Background: a brace pulls the lower leg forward by a fabric wrap hung from a plate in front of the shin. This piece sits inside the wrap and ties it to the plate.

Requirements:
- The plate has two M5 threads on its centre line, 35 mm apart.
- Between plate and piece lie 1.5 mm of webbing and 3 mm of cloth. The cloth has 15 mm holes at both screws, and the webbing a 13 mm hole at the lower one.
- The cloth's outer face is a cone with an 8° half angle, wider upward. Its radius is 47 mm at the lower screw and 52 mm at the upper, and its front line lies along the plate.
- Stiff strips in the wrap begin 73° either side of the front.
- A 3 mm foam liner lies inside; no screw head may touch it.
- The leg pulls back with 200 N, which the cloth passes to the piece's side edges.
- 100 a year.

The piece is held at its middle and pulled at its edges, so it bends like two short cantilevers. Each edge takes 100 N about 31 mm from the centre line. Less the two screw heads, some 44 mm of height is left. With a 5 mm wall the stress there is 3100 ÷ (44 × 25 ÷ 6) = 17 MPa. A 2 mm wall would see over 100 MPa, more than PA12 can bear.

It is sintered in PA12, because a tapered shell with bosses needs no tool that way.

The shell is 66 mm high in the middle and reaches 45° to either side, well short of the stiff strips. Two 12 mm bosses go through the cloth to the plate, the lower one through the webbing too, so the screws tighten on solid plastic. Each flares into the shell, which is why the cloth's holes are 15 mm. The countersinks start 0.5 mm below the inner face and keep the heads off the liner.

The model, in build123d:

```python
"""Ankle cuff. Z runs up the cone's axis and -Y is the front; the screws cross the cloth's outer face at z = 59 and z = 94.
The code also serves the brace's three other cuffs; for this one, the frame is the plate."""

import math
from build123d import *

SIDES = (-1, 1)
LOWER_FRAME_X = (72, 77)
STRUT_X = (72, 76)
CLEAR = {2.5: 2.9, 3: 3.4, 4: 4.5, 5: 5.5}  # clearance holes
SINK = {3: 6.8, 4: 9, 5: 11.2}  # ISO 10642 countersinks
WRAP_SCREWS_Z = (-335, -300)
WRAP = 3
WEBBING = 1.5
CUFF = 2
HUNG_CUFF = 5
CUFF_SINK = 0.5
FRONT_BOSS_D, SIDE_BOSS_D, BOSS_FLARE = 12, 13, 1.5
THIGH_CONE = (63, 5.5)
THIGH_STUDS = [(-22, 262), (22, 262), (-90, 73), (90, 73)]  # (turn, z)
TOP_CUFF = [(-40, 246, 278), (-22, 240, 284), (22, 240, 284), (40, 246, 278)]
KNEE_CUFF = [(-101, 61, 85), (-80, 58, 94), (0, 85, 130), (80, 58, 94), (101, 61, 85)]
CALF_CONE = (64.2, -1.8)
CALF_STUD_Z = -62
CALF_CUFF = [(-101, -74, -51), (-80, -82, -48), (0, -80, -35), (80, -82, -48), (101, -74, -51)]
ANKLE_CONE, ANKLE_Z = (39, 8), -400
ANKLE_CUFF = [(-45, 49, 105), (-20, 44, 110), (20, 44, 110), (45, 49, 105)]


def sin(angle):
    return math.sin(math.radians(angle))


def cos(angle):
    return math.cos(math.radians(angle))


def tan(angle):
    return math.tan(math.radians(angle))


FLIP = Rot(X=180)


def spot(x, f, z):
    return Vector(x, -f, z)


def across(x, point, way):
    """A place on a side outline, with its z along x."""
    return Plane(spot(x, *point), x_dir=(0, -1, 0), z_dir=(way, 0, 0)).location


def outline(corners):
    """A face through corners, each rounded by its radius."""
    if sum(a[0] * b[1] - b[0] * a[1] for a, b in zip(corners, corners[1:] + corners[:1])) < 0:
        corners = corners[::-1]
    turns = []
    for before, here, after in zip(corners[-1:] + corners, corners, corners[1:] + corners[:1]):
        at, radius = Vector(here[:2]), here[2] if len(here) > 2 else 0
        back, on = (Vector(before[:2]) - at).normalized(), (Vector(after[:2]) - at).normalized()
        half = back.get_angle(on) / 2
        turns.append((at + back * radius / tan(half), at + (back + on).normalized() * (radius / sin(half) - radius), at + on * radius / tan(half)) if radius else (at,))
    edges = []
    for turn, following in zip(turns, turns[1:] + turns[:1]):
        if len(turn) == 3:
            edges.append(Edge.make_three_point_arc(*turn))
        if (following[0] - turn[-1]).length > 1e-6:
            edges.append(Edge.make_line(turn[-1], following[0]))
    return Face(Wire(edges))


def turned(profile):
    """The solid of revolution of an (r, z) profile about Z."""
    return Solid.revolve(Plane.XZ * outline(profile), 360, Axis.Z)


def bore(d, depth, point=False):
    """A hole's room, going down from z = 0; with point it ends in a drill's cone."""
    return turned([(0, 0), (d / 2, 0), (d / 2, -depth), (0, -depth - point * d / 2 / tan(59))])


def sunk(d, depth):
    """A countersunk clearance hole's room."""
    return turned([(0, 0), (SINK[d] / 2, 0), (CLEAR[d] / 2, (CLEAR[d] - SINK[d]) / 2), (CLEAR[d] / 2, -depth), (0, -depth)])


def on_cone(cone, turn, z, lift=0):
    radius = cone[0] + z * tan(cone[1]) + lift * cos(cone[1])
    return Vector(radius * sin(turn), -radius * cos(turn), z - lift * sin(cone[1]))


def cone_place(cone, turn, z, lift=0):
    """A place on a cone, with its z pointing away from the leg."""
    return Plane(on_cone(cone, turn, z, lift), x_dir=(cos(turn), sin(turn), 0), z_dir=on_cone(cone, turn, z, 1) - on_cone(cone, turn, z)).location


def edges_at(rows, turn):
    """A wrap's lower and upper edge, eased from row to row."""
    a, b = next((a, b) for a, b in zip(rows, rows[1:]) if turn <= b[0] + 1e-6)
    share = (1 - cos(180 * (turn - a[0]) / (b[0] - a[0]))) / 2
    return [u + (v - u) * share for u, v in zip(a[1:], b[1:])]


def make_band(cone, rows, lift, thick, holes=()):
    """Flat stock laid round a cone."""
    first, last = rows[0][0], rows[-1][0]
    count = max(math.ceil((last - first) / 6), 16)
    sections = []
    for turn in (first + (last - first) * k / count for k in range(count + 1)):
        low, high = edges_at(rows, turn)
        sections.append(Wire.make_polygon([on_cone(cone, turn, z, h) for z, h in ((low, lift), (low, lift + thick), (high, lift + thick), (high, lift))]))
    with BuildPart() as band:
        add(Solid.make_loft(sections))
        for turn, z, d in holes:
            with Locations(cone_place(cone, turn, z, lift + thick / 2)):
                Cylinder(d / 2, thick + 3, mode=Mode.SUBTRACT)
    return band.part


ANKLE_HOLES = [(0, (z - ANKLE_Z - ANKLE_CONE[0] * sin(ANKLE_CONE[1])) * cos(ANKLE_CONE[1])) for z in WRAP_SCREWS_Z]


def side_boss(cone, turn, z, frame_x):
    """A cuff's boss along x, up to the frame's side: its place under the screw's head, its diameter and its length."""
    s, x = turn // 90, on_cone(cone, 90, z, -WRAP - CUFF).X + CUFF_SINK
    return across(s * x, (0, z), s), SIDE_BOSS_D, frame_x - x


def front_boss(cone, turn, z, frame_lift):
    return cone_place(cone, turn, z, CUFF_SINK - WRAP - HUNG_CUFF), FRONT_BOSS_D, frame_lift + WRAP + HUNG_CUFF - CUFF_SINK


CALF_STUDS = [(s * 90, CALF_STUD_Z) for s in SIDES]
CUFFS = {
    "top": (THIGH_CONE, TOP_CUFF, HUNG_CUFF, [front_boss(THIGH_CONE, *at, 0) for at in THIGH_STUDS[:2]]),
    "knee": (THIGH_CONE, KNEE_CUFF, CUFF, [side_boss(THIGH_CONE, *at, STRUT_X[0]) for at in THIGH_STUDS[2:]]),
    "calf": (CALF_CONE, CALF_CUFF, CUFF, [side_boss(CALF_CONE, *at, LOWER_FRAME_X[0]) for at in CALF_STUDS]),
    "ankle": (ANKLE_CONE, ANKLE_CUFF, HUNG_CUFF, [front_boss(ANKLE_CONE, *at, WEBBING) for at in ANKLE_HOLES]),
}


def make_cuff(cone, rows, thick, bosses):
    """A stiff shell inside a wrap. Its bosses reach through the cloth and are screwed to the frame, so the cloth bears on its whole face and not on a hole."""
    with BuildPart() as cuff:
        add(make_band(cone, rows, -WRAP - thick, thick))
        for place, d, long in bosses:
            face, foot = thick - CUFF_SINK, thick - 1.5  # the root flares into the shell
            add(place * turned([(0, foot), (d / 2 + BOSS_FLARE + 0.5, foot), (d / 2, face + BOSS_FLARE - 0.5, 1), (d / 2, long), (0, long)]))
            add([place * FLIP * sunk(5, long), place * bore(SINK[5], CUFF)], mode=Mode.SUBTRACT)
    return cuff.part


result = make_cuff(*CUFFS['ankle'])
```
